Each finger of a robot hand is closed by a pair of flat links, which pull its tip toward a motor-driven nut. Design one link.

- At the nut, it turns on a hardened 2.5 mm pin.
- At the tip, 58 mm away, it has to grip a 2 mm pin, which turns in the fingertip.
- It runs in a slot 2.1 mm wide.
- At 20 mm from the nut's pin, the back of a rubber pad stands up to 1.7 mm across the straight line between the pins. There is 7 mm of room on the line's other side.
- Peak pull is 100 N per link, thousands of times over.
- Indoor air, and no maintenance inside the finger.
- Sixty a year.

A straight bar would foul the pad, so the link is cranked: its middle line stands 4.3 mm aside at 20 mm from the nut's pin. With a width of 4.6 mm, its edge passes about 1.9 mm off the line, just beyond the pad.

The crank costs strength. A 100 N pull bends the knee with 430 N mm; on 1.52 x 4.6 mm that is 80 MPa, plus 14 from the pull itself. Stainless 304 yields at about 200 MPa, so the link has a factor of two and needs no coating. A 10 mm radius eases the knee.

The sheet's 1.52 mm leaves 0.6 mm of play in the slot. The outline is laser-cut flat, and both holes are reamed, since a laser edge is too rough for a pin: 2.53 mm to turn at the nut, 1.98 mm to grip at the tip. The nut's end is widened to 5.6 mm round its larger hole.

The part in FreeCAD (millimetres):

```python
"""Finger link."""

import FreeCAD as App
import Part
from FreeCAD import Vector

THIN = 1.52
SLIP = 0.03
ROD_PIN = 2.5
LINK_L = 58
LINK_W = 4.6
LINK_KNEE = (20, 4.3)
LINK_PIN = (2, 10)
UP = Vector(0, 0, 1)
SIDES = (1, -1)


def beside(path, by):
    """The path that runs a distance to the left of the given one."""
    a, knee, b = path
    n1 = UP.cross(knee - a).normalize()
    n2 = UP.cross(b - knee).normalize()
    mitre = (n1 + n2) * (1 / (1 + n1.dot(n2)))
    return [a + n1 * by, knee + mitre * by, b + n2 * by]


def link_blank(t):
    """It is cranked, to pass behind the finger's rubber pad."""
    path = [Vector(0, 0, 0), Vector(*LINK_KNEE, 0), Vector(LINK_L, 0, 0)]
    left, right = [beside(path, i * LINK_W / 2) for i in SIDES]
    tip = path[2] + (path[2] - path[1]).normalize() * (LINK_W / 2)
    end = Part.Arc(right[2], tip, left[2]).toShape()
    edges = Part.makePolygon(right).Edges + [end] + Part.makePolygon(left[::-1] + right[:1]).Edges
    bar = Part.Face(Part.Wire(edges)).extrude(UP * t)
    knees = [e for e in bar.Edges
             if abs(e.CenterOfMass.z - t / 2) < 1e-6 and abs(e.CenterOfMass.x - LINK_KNEE[0]) < 5]
    bar = bar.makeFillet(10, knees)
    return bar.fuse(Part.makeCylinder(LINK_W / 2 + 0.5, t)).removeSplitter()


LINK_HOLES = [(0, ROD_PIN + SLIP), (LINK_L, LINK_PIN[0] - 0.02)]

piece = link_blank(THIN)
for x, d in LINK_HOLES:
    piece = piece.cut(Part.makeCylinder(d / 2, THIN + 2, Vector(x, 0, -1)))

result = piece
Part.show(result)
```
